Design the short shaft that carries the table's drive pinion on a worm reducer with a hollow output. Measured from the pinion's outer face, the pinion fills 0 to 35 mm with a 24 mm bore, and the reducer's sleeve runs from 38.5 to 130.5 mm with a 25 mm bore. Both have keyways for keys 8 mm wide and 7 mm high. The shaft passes 74 N m at full load and about 110 N m when the table is blocked. The mating gear pushes sideways with 2.9 kN, 10 mm from the datum. Both hubs must be held endways, and nothing may stand proud of the pinion by more than 8 mm. The need is 300 a year.

A collar between the two hubs settles their spacing: 36 mm across and 3.5 mm thick, it fills the gap from 35 to 38.5 mm. The shaft stops 0.5 mm inside the pinion and 1 mm inside the sleeve. An M6 thread in each end can then draw a washer against the hub itself.

The seats are 0.02 mm under their bores, so the hubs slide on by hand. The pinion's key is 32 mm long, with 24 mm of straight flank standing 3 mm proud: 74 N m at 12 mm radius is 6.2 kN, or 86 MPa. The reducer's key is 50 mm.

Bending is worst where the pinion's keyway ends, 24 mm from the tooth force. There 70 N m on what is left, taken as 20 mm round, gives about 90 MPa. C45 bears that without hardening. The shaft is turned, tapped at both ends and milled for the keys.

The part in CadQuery (millimetres):

```python
"""Table shaft."""

import cadquery as cq

PITCH = {2.5: 0.45, 3: 0.5, 4: 0.7, 5: 0.8, 6: 1, 8: 1.25, 10: 1.5, 12: 1.75}  # ISO coarse threads

DECK_Z = 36
PINION_BORE = 24
KEY_W = 8
KEY_H = 7
KEY_SINK = 4
TURN_KEY = 32
REDUCER_KEY = 50
TURN_PINION_L = 35
COLLAR_D = 36
SHAFT_TAP = 15
SIZE_50 = {"width": 85, "bore": 25, "output": 92}
GEAR_T = 20
GEAR_Z = 58
DRIVE_Z, HEAD_Z = DECK_Z - SIZE_50["width"] / 2, GEAR_Z + GEAR_T
TURN_COLLAR = HEAD_Z - DRIVE_Z - SIZE_50["output"] / 2
TURN_SHAFT_END = TURN_COLLAR + SIZE_50["output"] - 1

START = 0.5
EDGE = 0.5
TAP = 6
PINION_R = (PINION_BORE - 0.02) / 2
COLLAR_R = COLLAR_D / 2
REDUCER_R = (SIZE_50["bore"] - 0.02) / 2

# The turned shaft, with its outside corners chamfered
result = (
    cq.Workplane("XZ")
    .polyline([
        (0, START),
        (PINION_R - EDGE, START),
        (PINION_R, START + EDGE),
        (PINION_R, TURN_PINION_L),
        (COLLAR_R - EDGE, TURN_PINION_L),
        (COLLAR_R, TURN_PINION_L + EDGE),
        (COLLAR_R, TURN_COLLAR - EDGE),
        (COLLAR_R - EDGE, TURN_COLLAR),
        (REDUCER_R, TURN_COLLAR),
        (REDUCER_R, TURN_SHAFT_END - EDGE),
        (REDUCER_R - EDGE, TURN_SHAFT_END),
        (0, TURN_SHAFT_END),
    ])
    .close()
    .revolve(360, (0, 0, 0), (0, 1, 0))
)

# Keyways for the pinion and the reducer
for radius, z, length in [
    (PINION_R, TURN_PINION_L / 2 + 0.5, TURN_KEY),
    (REDUCER_R, TURN_COLLAR + SIZE_50["output"] / 2, REDUCER_KEY),
]:
    keyway = (
        cq.Workplane("YZ", origin=(radius - KEY_SINK, 0, z))
        .slot2D(length, KEY_W, 90)
        .extrude(KEY_H)
    )
    result = result.cut(keyway)

# Blind taps in both ends
for z, way in [(START, 1), (TURN_SHAFT_END, -1)]:
    end = cq.Workplane("XY", origin=(0, 0, z))
    thread = end.circle(TAP / 2).extrude(way * SHAFT_TAP)
    core = end.circle((TAP - PITCH[TAP]) / 2).extrude(way * (SHAFT_TAP + 2 * PITCH[TAP]))
    result = result.cut(thread).cut(core)
```
